The tail of a two-wheeled indoor robot slides on this part, forwards, backwards and sideways in turns, over smooth floors, and lengthwise over edges up to 3 mm high. Measured from its point of contact with the floor, a flat 2 mm plate lies 8 mm above, with two holes for countersunk M2 x 6 screws 9 mm in front and behind, and ends 17 mm behind; on the plate rests a battery whose rear face stands 18.8 mm behind and whose lower edge is 10.1 mm up, and this part must also keep it from sliding out rearward. It carries 1 N in normal running, 7.4 N at worst, and 18 N from the battery when somebody lifts the robot by it; one is needed a year.

Sliding in every direction calls for a low-friction plastic, so I take acetal; at 1 N and a friction of 0.3 the drag is 0.3 N. The whole shape is one profile, cut from 8 mm plate on the laser.

Ramps of 16 degrees rise both ways from a 10 mm radius. They reach 7 mm in front and about 5.9 mm behind, well over the 3 mm edge.

At the rear a heel 3 mm thick rises 4 mm above the plate and stands 0.2 mm behind the battery. The 18 N acts about 4 mm above the heel's root: 72 N mm over 8 × 3² / 6 = 12 mm³ gives 6 MPa. The neck below it carries more: the rear ramp leaves about 3 mm there, with its middle 5.5 mm under the load, so 99 N mm over 12 mm³ and a pull of 18 N over 24 mm² make 9 MPa. Acetal yields at about 60 MPa. A 1 mm radius eases the root.

Two holes on an 18 mm pitch are drilled and tapped from the top edge. The screw tips end inside the runner, above the sliding face.

CAD program (FreeCAD, mm):

```python
"""Runner."""

from math import cos, radians, tan
import FreeCAD as App
import Part
from FreeCAD import Vector

sheet_t, floor_z = 2, 8
deck_z = floor_z + sheet_t
runner_y, runner_w, runner_front, runner_angle, runner_r = 66, 8, 26, 16, 10
heel_t, heel_h, heel_r, heel_play = 3, 4, 1, 0.2
runner_screw_d = 2
runner_screw_pitch = 18
holder_l = 106
holder_front = -21.2
holder_rear = holder_front + holder_l


def runner_body():
    """The origin touches the floor, and +x points to the tail."""
    slope, drop = tan(radians(runner_angle)), runner_r / cos(radians(runner_angle)) - runner_r
    heel = holder_rear + heel_play - runner_y
    end, top = heel + heel_t, deck_z + heel_h
    points = [(0, -drop), (end, end * slope - drop), (end, top), (heel, top), (heel, floor_z), (-runner_front, floor_z), (-runner_front, runner_front * slope - drop)]
    outline = Part.makePolygon([Vector(x, y, -runner_w / 2) for x, y in points + points[:1]])
    body = Part.Face(outline).extrude(Vector(0, 0, runner_w))

    corners = [e for e in body.Edges if e.BoundBox.ZLength > runner_w / 2]
    body = body.makeFillet(heel_r, [e for e in corners if e.CenterOfMass.x > heel - 0.01])
    corners = [e for e in body.Edges if e.BoundBox.ZLength > runner_w / 2]
    return body.makeFillet(runner_r, [min(corners, key=lambda e: e.CenterOfMass.y)])


runner = runner_body()
screw_holes = [
    Part.makeCylinder(runner_screw_d / 2, deck_z + heel_h + 2, Vector(x, -1, 0), Vector(0, 1, 0))
    for x in (-runner_screw_pitch / 2, runner_screw_pitch / 2)
]

result = runner.cut(screw_holes)
Part.show(result)
```
